- Top of a light-sensor module in an electronics kit: holds a phototransistor and guards it from fingers, while light reaches it from above and from the sides.
- Datum: the grid's surface under the module's middle; x along the module.
- Phototransistor, upright at the module's middle: 5 mm body, 5.8 mm flange 1 mm thick, flange underside at z 4.8, dome top at z 12.3. Ribs below press up on the flange.
- Studs with 3 mm tails rivet the face at x ±28, between a flange at z 6.8 and a socket at z 4.8.
- Under each stud lies a solder tag, 5.2 mm wide and 0.3 mm thick, whose eye is 16 mm nearer the middle.
- The tray below takes the face in a recess 68.8 mm long with round ends, on a ledge at z 4.8. It has a springing wall, inner side 8.9 mm from the centreline, with windows 4 mm wide at x ±17.5 and up to z 4.
- 20,000 a year.

Light has to come in from the sides too, so the guard must be clear. Polycarbonate is clear and does not crack when studs are riveted through it as readily as a brittle clear plastic would. One injection moulding makes plate and guard together.

The guard is an open tube, 10.6 mm across and 10.5 mm high, round the phototransistor. It ends 5 mm above the dome. Its wall is about 1.3 mm, and the bore widens upward to leave the mould. The mouth is 8 mm wide, to stop a child's finger as well as a grown one. A child's can be 8.6 mm thick: that would pass a 9.9 mm mouth and reach the dome. In the 8 mm mouth a round fingertip of 8.6 mm sinks in 2.7 mm and stays 2.3 mm above the dome.

The 2 mm plate has a 5.15 mm hole with a 6 mm counterbore from below. The flange is shut in there against the ribs, without glue. Seats 0.3 mm deep keep the solder tags flush and stop them turning. Four hooks, whose barbs stand out 0.4 mm and overlap the wall by 0.3 mm, reach down into the tray's windows. They are short and stiff, because the tray's wall does the springing.

The model, in FreeCAD:

```python
"""Sensor face."""

import math

import FreeCAD as App
import Part
from FreeCAD import Vector

BORE_DRAFT = 0.6
PLAY = 0.2  # between a hook's barb and its window's top; at the tags and the flange, over the full width
PITCH = 28
LAYER = 7.2
SOCKET_H = 4.8
FLANGE_T = 0.4
SNAP_HOLE = 3.1
TOP = LAYER - FLANGE_T
MODULE_L = 71
MODULE_W = 20
TRAY_RIM = 1.1
FACE_INSET = 1.2
HOOK_W = 3.4
HOOK_T = 1
HOOK_TIP = 2.6
BARB = 0.3
WINDOW_TOP = 4
BAR_HOOKS_X = 17.5
STRIP_T = 0.3
TAG_D = 5.2
TAG_LENGTH = 16
LAMP_D = 5
LAMP_FLANGE = 5.8
LAMP_FLANGE_T = 1
TUBE_D = 10.6  # leaves an 8 mm mouth, which stops a child's finger of 8.6 mm
TUBE_H = 10.5
Z_AXIS = Vector(0, 0, 1)


def post(d, z0, z1, draft=BORE_DRAFT):
    """A round boss or cored hole, d across at z0, that narrows toward z1."""
    end = d / 2 - abs(z1 - z0) * math.tan(math.radians(draft))
    radii = (d / 2, end) if z1 > z0 else (end, d / 2)
    return Part.makeCone(*radii, abs(z1 - z0), Vector(0, 0, min(z0, z1)))


def disc(d, z0, z1, x=0):
    return Part.makeCylinder(d / 2, z1 - z0, Vector(x, 0, z0))


def slot(x0, x1, d, z0, z1):
    """A slot along x, d wide, with its end arcs centred at x0 and x1."""
    r = d / 2
    a, b = Vector(x0, -r, z0), Vector(x1, -r, z0)
    c, e = Vector(x1, r, z0), Vector(x0, r, z0)
    wire = Part.Wire([
        Part.LineSegment(a, b).toShape(),
        Part.Arc(b, Vector(x1 + r, 0, z0), c).toShape(),
        Part.LineSegment(c, e).toShape(),
        Part.Arc(e, Vector(x0 - r, 0, z0), a).toShape(),
    ])
    return Part.Face(wire).extrude(Vector(0, 0, z1 - z0))


def face_plate():
    """The plate with its hooks, rivet holes and tag seats. The hooks are stiff: the tray's wall gives."""
    width = MODULE_W - 2 * FACE_INSET
    reach = (MODULE_L - MODULE_W) / 2
    plate = slot(-reach, reach, width, SOCKET_H, TOP)

    seat = slot(-PITCH, TAG_LENGTH - PITCH, TAG_D + PLAY, SOCKET_H, SOCKET_H + STRIP_T)
    seats = [seat, seat.rotated(Vector(0, 0, 0), Z_AXIS, 180)]

    outer, inner, barb, catch = -FACE_INSET, -FACE_INSET - HOOK_T, BARB - TRAY_RIM, WINDOW_TOP - PLAY
    section = [(inner, HOOK_TIP), (outer, HOOK_TIP), (barb, catch - 0.4), (barb, catch), (outer, catch), (outer, SOCKET_H), (inner, SOCKET_H)]
    points = [Vector(-HOOK_W / 2, y, z) for y, z in section]
    hook = Part.Face(Part.makePolygon(points + points[:1])).extrude(Vector(HOOK_W, 0, 0))
    hooks = [
        hook.translated(Vector(side * BAR_HOOKS_X, MODULE_W / 2, 0)).rotated(Vector(0, 0, 0), Z_AXIS, turn)
        for turn in (0, 180)
        for side in (-1, 1)
    ]

    holes = [disc(SNAP_HOLE, SOCKET_H, TOP, x) for x in (-PITCH, PITCH)]
    return plate.multiFuse(hooks).removeSplitter().cut(seats).cut(holes)


def lamp_seat():
    """The phototransistor's flange is shut in between this counterbore and the tray's ribs."""
    hole = disc(LAMP_D + 0.15, SOCKET_H, TOP)
    return hole.fuse(disc(LAMP_FLANGE + PLAY, SOCKET_H, SOCKET_H + LAMP_FLANGE_T))


def make_sensor_face():
    face = face_plate().fuse(post(TUBE_D, TOP, TOP + TUBE_H))
    face = face.cut(post(TUBE_D - 2.6, TOP + TUBE_H, TOP))
    return face.cut(lamp_seat()).removeSplitter()


result = make_sensor_face()
Part.show(result)
```
